- Front half of an LC fibre plug: it holds the sprung ferrule and locks into the port.
- Datum: its front face and the ferrule's axis.
- Port, IEC 61754-20: frame 4.47 square, R0.4, 12.1 long; nose bore 3.1, 3.25 deep; catch at 8.6; ears 4.3 wide and 4.6 high, which must drop below 3.45 to release.
- Ferrule flange: hexagon 2.8 across flats, 3.2 to 5.6, with a 45° front cone from Ø1.8. It is pushed forward by up to 6.3 N and mustn't spin.
- Rear body: a square snout, 3.35 × 3.5 at its front (6.6), drafted 0.5°. Side barbs 1.6 high reach 2.2 from the axis, with rear faces at 9.5. Its shoulder is at 12.25 and its top 2.2 high.
- A release lever pushes down from 7.1 high, 13 to 13.5 back.
- 50 N pull, 1,000 matings, damp air, UL 94 V-0.
- 200,000 a year; two side slides at most.

Latch and frame are one moulding in unfilled PA6 V0, because the latch must bend at every release. Its neck is 3.2 wide, thins from about 0.7 to 0.5 and is free for 4.6. A 20° swing strains it by 0.55 × 0.35 / (2 × 4.6) = 2.1 % on average. The neck points at the foot of the catch, so a pull loads it as a strut. I still expect only about 30 N from one latch, short of the 50 N asked; this needs testing.

Inside, a conical seat centres the flange, and a hexagon pocket 3.0 across flats stops it spinning. A funnel at the pocket's rear turns the entering flange into line.

The rear body's barbs snap into two side windows. Slits in roof and floor let the sides spring apart by nearly 0.5 each; a closed square couldn't. Two core slides shape the bore from both ends, and the gate sits in a flat sunk 0.12, so that its stub can't rub in the port.

CAD program (FreeCAD, mm):

```python
"""LC housing."""

import FreeCAD as App
import Part
from FreeCAD import Vector
from math import cos, radians, sin, tan

FRAME = 4.47
FRAME_R = 0.4
FRAME_L = 12.1
NOSE_BORE = 3.1
CATCH_Z = 8.6
EARS_W = 4.3
HALF = FRAME / 2
NECK_W = 3.2
LATCH_W = 2.2
NECK_END = [(7.2, 3.72), (7.2, 3.22)]
NECK = [(1.2, 2.0), (1.2, 3.26), (3.0, 3.26), *NECK_END, (2.6, 2.58), (2.6, 2.0)]
EAR_FOOT = (CATCH_Z + 0.05, 3.55)
EARS = [(6.6, 3.2), (6.6, 3.4), (8.1, 4.45), (CATCH_Z - 0.1, 4.6), EAR_FOOT, NECK_END[1]]  # pressed, they pass under a port's ledge 3.45 above the axis
LATCH = [NECK_END[0], (8.0, 4.65), (12.5, 6.2), (13.0, 7.0), (13.5, 7.0), (13.5, 5.3), EAR_FOOT, NECK_END[1]]
WINDOW_Z, WINDOW_L, WINDOW_H, MARK_Z, MARK_D = 8.5, 1.0, 1.7, 4.9, 1.4
GATE_Z, GATE_FLAT_L, GATE_SINK = 2.6, 1.6, 0.12  # keeps the gate's stub below the sliding face
FLANGE_AF = 2.8
FLANGE_Z = 3.2
CONE_D = 1.8
CONE_L = 0.85
THROAT_D, THROAT_Z = 2.4, 3.25  # a port's sleeve holder, 4.1 long, leaves the plug 0.45 of overtravel
POCKET_AF, POCKET_END, SOCKET_Z = FLANGE_AF + 0.2, 5.5, 6.2  # between the two a funnel turns the flange into its hexagon
SOCKET_W, SOCKET_H, SOCKET_R, DRAFT = 3.4, 3.55, 0.5, 0.5  # square, so that it keys the rear body and meets the barbs flat
SLIT = [(0.7, 3.9), (0.8, FRAME_L)]  # half width, z: each side springs over its barb; in nylon the floor is slit as well as the roof


def outline(points):
    """Closed wire through the points."""
    return Part.makePolygon([*points, points[0]])


def prism(points, direction):
    """Extrudes the outline through the points."""
    return Part.Face(outline(points)).extrude(direction)


def spin(profile):
    """Revolves a profile, closed to the axis at both ends."""
    points = [(0, profile[0][1]), *[(d / 2, z) for d, z in profile], (0, profile[-1][1])]
    face = Part.Face(outline([Vector(x, 0, z) for x, z in points]))
    return face.revolve(Vector(0, 0, 0), Vector(0, 0, 1), 360)


def hexagon(af, z):
    """Corners of a hexagon with two flats across x."""
    r = af / 2 / cos(radians(30))
    return [Vector(r * cos(radians(a)), r * sin(radians(a)), z) for a in range(30, 390, 60)]


def socket(z0, z1):
    """The drafted square that the housing and the rear body's snout share."""
    # the corner axes stay upright, the draft widens the radius around them
    x, y = SOCKET_W / 2 - SOCKET_R, SOCKET_H / 2 - SOCKET_R
    r0, r1 = [SOCKET_R + draft_over(z - SOCKET_Z, DRAFT) / 2 for z in (z0, z1)]
    across_x = prism(
        [Vector(-x - r0, -y, z0), Vector(x + r0, -y, z0), Vector(x + r1, -y, z1), Vector(-x - r1, -y, z1)],
        Vector(0, 2 * y, 0),
    )
    across_y = prism(
        [Vector(-x, -y - r0, z0), Vector(-x, y + r0, z0), Vector(-x, y + r1, z1), Vector(-x, -y - r1, z1)],
        Vector(2 * x, 0, 0),
    )
    corners = []
    for angle, cx, cy in [(0, x, y), (90, -x, y), (180, -x, -y), (270, x, -y)]:
        center = Vector(cx, cy, z0)
        corner = Part.makeCone(r0, r1, z1 - z0, center, Vector(0, 0, 1), 90)
        corners.append(corner.rotated(center, Vector(0, 0, 1), angle))
    return across_x.multiFuse([across_y, *corners]).removeSplitter()


def draft_over(depth, angle):
    """What draft adds to a diameter."""
    return 2 * depth * tan(radians(angle))


def cone(z0, z1):
    """The 45 degree seat that flange and housing share."""
    return spin([(CONE_D + 2 * (z0 - FLANGE_Z), z0), (CONE_D + 2 * CONE_L, FLANGE_Z + CONE_L), (CONE_D + 2 * CONE_L, z1)])


def housing_room():
    """Conical seat in a hexagon pocket, the nose bore before it and the rear body's slit socket behind."""
    seat_z = FLANGE_Z + (THROAT_D - CONE_D) / 2
    funnel_l = SOCKET_Z - POCKET_END
    funnel = Part.makeLoft(
        [
            outline(hexagon(POCKET_AF, POCKET_END)),
            outline(hexagon(POCKET_AF + draft_over(funnel_l, 12), SOCKET_Z)),
        ],
        True,
        True,
    )
    pocket = prism(hexagon(POCKET_AF, seat_z), Vector(0, 0, POCKET_END - seat_z))
    slit = prism(
        [Vector(x, -HALF, z) for x, z in [*SLIT, *[(-x, z) for x, z in reversed(SLIT)]]],
        Vector(0, FRAME, 0),
    )
    slit = slit.makeFillet(
        SLIT[0][0] - 0.05,
        [e for e in slit.Edges if e.CenterOfMass.z < SLIT[0][1] + 0.01 and abs(e.CenterOfMass.x) > 0.1],
    )
    room = funnel.fuse(pocket).common(cone(seat_z, SOCKET_Z))
    room = room.fuse(spin([(NOSE_BORE, 0), (NOSE_BORE, THROAT_Z), (THROAT_D, THROAT_Z), (THROAT_D, seat_z)]))
    room = room.fuse(socket(SOCKET_Z, FRAME_L))
    return room.fuse(slit).removeSplitter()


def side_profile(points, width):
    """Extrudes a (z, y) outline to both sides of the middle plane."""
    return prism([Vector(-width / 2, y, z) for z, y in points], Vector(width, 0, 0))


def edges_within(shape, box):
    """Edges whose middle lies in the box."""
    return [e for e in shape.Edges if box.isInside(e.CenterOfMass)]


frame = Part.makeBox(FRAME, FRAME, FRAME_L, Vector(-HALF, -HALF, 0))
frame = frame.makeFillet(FRAME_R, [e for e in frame.Edges if e.BoundBox.ZLength > 1])
frame = frame.makeChamfer(0.2, [e for e in frame.Edges if e.CenterOfMass.z < 0.01])

neck = side_profile(NECK, NECK_W)
neck = neck.makeFillet(0.3, edges_within(neck, App.BoundBox(-1, HALF, 0, 1, 5, NECK[2][0] - 0.1)))
ears = side_profile(EARS, EARS_W)
latch = side_profile(LATCH, LATCH_W)
latch = latch.makeFillet(0.2, edges_within(latch, App.BoundBox(-0.5, EARS[3][1], 0, 0.5, 8, 14)))

piece = frame.fuse(neck).fuse(ears).fuse(latch).removeSplitter()
piece = piece.cut(housing_room())
piece = piece.cut(Part.makeBox(FRAME, WINDOW_H, WINDOW_L, Vector(-HALF, -WINDOW_H / 2, WINDOW_Z)))
piece = piece.cut(
    Part.makeBox(FRAME, 2 * GATE_SINK, GATE_FLAT_L, Vector(-HALF, -HALF - GATE_SINK, GATE_Z - GATE_FLAT_L / 2))
)
for x in (HALF, -HALF):
    piece = piece.cut(Part.makeCylinder(MARK_D / 2, 2 * 0.08, Vector(x - 0.08, 0, MARK_Z), Vector(1, 0, 0)))

result = piece.removeSplitter()
Part.show(result)
```
